Gloved welders turn a clamp's screw by this handle, with 1.4 N m in normal use and 2.5 N m at most. The screw ends in a knurled steel shank 11.1 mm across and 20 mm long; measured from the shank's lower end, the handle must start at 0, because that face lands on the clamp's arm and stops the screw. The arm's eye there is 18 mm across. A post stands 67 mm from the screw's axis, so stay within a 50 mm radius. The handle should not invite a tool or a long lever, since extra torque would overload the arm. Grinding dust and stray spatter are normal, and 24,000 handles are needed each year.

A grip in line with the screw gives a bare hand enough torque without adding a lever. It is three-sided, which gives a glove something to turn against: the corners lie on a 30.5 mm circle and the flats are 11.2 mm from the axis at the open end. The handle is 89 mm long, and the full grip takes up the upper 69 mm.

Glass-filled nylon is moulded straight over the shank, which needs no screw or glue. At 2.5 N m the shear round the 20 mm socket is only about 0.65 MPa. A 3 mm cap closes the socket.

The full grip is hollow with walls of 3 to 3.5 mm, since a solid one would sink and cool slowly. The hollow opens at the far end, so one core forms it. Draft is 0.6 degrees on the outside of the grip, and 1 degree inside it and on the neck. The neck, 19.5 mm at its widest, has about 4 mm of plastic round the shank and covers the arm's eye where it lands.

CAD program (FreeCAD, mm):

```python
"""Handle."""

from math import cos, radians, sin, tan

import FreeCAD as App
import Part
from FreeCAD import Vector

THREAD_D = 11.1
SHANK_L, SHANK_CHAMFER = 20, 0.8  # knurled, inside the handle
HANDLE_L, GRIP_D, GRIP_FLAT, GRIP_EDGE_R, WALL = 89, 30.5, 11.2, 1, 3
NECK_D, NECK_L, FLARE_L = 19.5, 14.5, 5.5
HOLLOW_Z = 18
GRIP_DRAFT, DRAFT = 0.6, 1


def triangle(flat, z):
    """A triangle at height z, its sides at distance flat from the axis."""
    points = [Vector(2 * flat * cos(radians(a)), 2 * flat * sin(radians(a)), z) for a in (60, 180, 300)]
    return Part.makePolygon(points + points[:1])


def grip(inset, floor, draft):
    """A round grip with three flats and a flared foot, set in from the handle's outside."""
    r, flare_top = GRIP_D / 2 - inset, NECK_L + FLARE_L + inset / 2
    foot = r - (HANDLE_L - flare_top) * tan(radians(draft))
    profile = Part.makePolygon([
        Vector(0, 0, floor),
        Vector(NECK_D / 2, 0, floor),
        Vector(foot, 0, flare_top),
        Vector(r, 0, HANDLE_L),
        Vector(0, 0, HANDLE_L),
        Vector(0, 0, floor),
    ])
    body = Part.Face(profile).revolve(Vector(0, 0, 0), Vector(0, 0, 1), 360)
    flat = GRIP_FLAT - inset
    flats = Part.makeLoft(
        [triangle(flat - HANDLE_L * tan(radians(draft)), 0), triangle(flat, HANDLE_L)], True, True
    )
    body = body.common(flats)
    return body.makeFillet(GRIP_EDGE_R, [e for e in body.Edges if e.Length > HANDLE_L - NECK_L - 2 * FLARE_L])


neck = Part.makeCone(NECK_D / 2 - NECK_L * tan(radians(DRAFT)), NECK_D / 2, NECK_L)
neck = neck.makeFillet(GRIP_EDGE_R / 2, [min(neck.Edges, key=lambda e: e.CenterOfMass.z)])
handle = neck.fuse(grip(0, NECK_L, GRIP_DRAFT))
handle = handle.cut(grip(WALL, HOLLOW_Z, DRAFT))

# boss over the socket
boss_r, boss_l = THREAD_D / 2 + WALL, SHANK_L + WALL - NECK_L
boss = Part.makeCone(boss_r, boss_r - boss_l * tan(radians(DRAFT)), boss_l, Vector(0, 0, NECK_L))
handle = handle.fuse(boss).removeSplitter()

shank = Part.makeCylinder(THREAD_D / 2, SHANK_L)
shank = shank.makeChamfer(SHANK_CHAMFER, [max(shank.Edges, key=lambda e: e.CenterOfMass.z)])
handle = handle.cut(shank)

result = handle
Part.show(result)
```
